This cover closes one end corner of a rail cart and meets the buffer at a channel's end. Distances run outward from the cart's centreline and along from its middle; heights are from the rail ledge.

- Steel post behind it: 325 to 385 out, upright edges rounded to 8 mm, −13 to +93 high, front face 494 along, M8 thread at 351 and +40.
- Side plate: 385 to 395 out, ends 489 along; top at +97 from there to the end wall, and at +118 behind it.
- End wall: 464 along.
- Guide roller to be partly covered: axis 443 out and 459 along; its pin's head reaches +63.
- Rail web: 478 out.
- Deck, when down: skirt at +106; its deep apron ends 297 out.
- Buffer: 100 mm in diameter, centred at 345 and +15, pressing with 19 kN.

It must come off with one tool. 400 a year.

S235 sheet, 3 mm thick, is laser cut, bent three times and tumbled. The front lies flat on the post, which takes most of the buffer's force. On the inner side 24 mm overhang the post's flat face. At the buffer's 2.4 MPa they would reach about 460 MPa, beyond the yield of 235, so a full blow can bend this edge back. I accept that, as the cheek is quickly replaced.

The front is 86 mm wide and runs from −25 to +100, 6 mm under the deck's skirt. One M8 screw holds it. The top is bent back as a flange that lies on the side plate at +97, which keeps the cheek from sagging onto the roller about its single screw.

From this flange a wing reaches 456 mm out, over the roller, and stays 22 mm from the web. Its rear edge is bent down to +66, 3 mm above the pin's head. On the inner side a lug is folded back by 24 mm to stiffen the free edge. The lower corners are rounded to 7 mm.

CAD program (CadQuery, mm):

```python
"""Plain cheek."""

import cadquery as cq

CLEAR = {3: 3.4, 4: 4.5, 5: 5.5, 6: 6.6, 8: 9, 10: 11, 12: 13.5}  # clearance holes, ISO 273
TUB_Y = 464
SIDE_T = 10
SIDE_X = 385
SIDE_OUT = SIDE_X + SIDE_T
CHEEK_T, CHEEK_IN, CHEEK_LOW, CHEEK_TOP, CHEEK_R = 3, 309, -25, 100, 7
CHEEK_SCREW_X, CHEEK_SCREW_Z, CHEEK_THREAD = 351, 40, 8
CHEEK_POST_D = 30
CHEEK_Y = TUB_Y + CHEEK_POST_D + CHEEK_T
CHEEK_GAP = 6  # between its flange and the wall
WING_X, WING_BACK = 456, 451
WING_TAB_X, WING_TAB_LOW = (412, 447), 66
LUG_Z, LUG_L = (20, 62), 24


def folded(workplane, line, t, width):
    """A sheet that lies to the right of a line with one square right turn, bent with an inside radius of one thickness."""
    a, b, c = [cq.Vector(*p) for p in line]
    u, v = (b - a).normalized(), (c - b).normalized()
    outside = [a, b - u * (2 * t), b + v * (2 * t), c]
    inside = [c - u * t, b + v * (2 * t) - u * t, b - u * (2 * t) + v * t, a + v * t]
    p = [(q.x, q.y) for q in outside + inside]
    return (
        workplane.moveTo(*p[0])
        .lineTo(*p[1])
        .tangentArcPoint(p[2], relative=False)
        .lineTo(*p[3])
        .lineTo(*p[4])
        .lineTo(*p[5])
        .tangentArcPoint(p[6], relative=False)
        .lineTo(*p[7])
        .close()
        .extrude(width)
    )


t, front, back = CHEEK_T, -CHEEK_Y, -TUB_Y - CHEEK_GAP

plate = folded(
    cq.Workplane("YZ", origin=(CHEEK_IN, 0, 0)),
    [(front, CHEEK_LOW), (front, CHEEK_TOP), (back, CHEEK_TOP)],
    t,
    SIDE_OUT - CHEEK_IN,
)
plate = plate.edges("|Y and <Z").fillet(CHEEK_R)

# reaches out over the roller
wing = (
    cq.Workplane("XY", origin=(0, 0, CHEEK_TOP - t))
    .polyline([
        (SIDE_OUT - 2, front + 2 * t),
        (WING_X, front + 2 * t),
        (WING_X, -WING_BACK),
        (SIDE_OUT + 2, -WING_BACK),
        (SIDE_OUT + 2, back),
        (SIDE_OUT - 2, back),
    ])
    .close()
    .extrude(t)
)

tab = folded(
    cq.Workplane("YZ", origin=(WING_TAB_X[0], 0, 0)),
    [(-WING_BACK - t, CHEEK_TOP), (2 * t - WING_BACK, CHEEK_TOP), (2 * t - WING_BACK, WING_TAB_LOW)],
    t,
    WING_TAB_X[1] - WING_TAB_X[0],
)

# stiffens the free edge
lug = folded(
    cq.Workplane("XY", origin=(0, 0, LUG_Z[0])),
    [(CHEEK_IN + t, front), (CHEEK_IN - 2 * t, front), (CHEEK_IN - 2 * t, front + LUG_L)],
    t,
    LUG_Z[1] - LUG_Z[0],
)

screw_hole = (
    cq.Workplane("XZ", origin=(CHEEK_SCREW_X, front, CHEEK_SCREW_Z))
    .circle(CLEAR[CHEEK_THREAD] / 2)
    .extrude(-t)
)

result = plate.union(wing).union(tab).union(lug).cut(screw_hole).mirror("YZ")
```
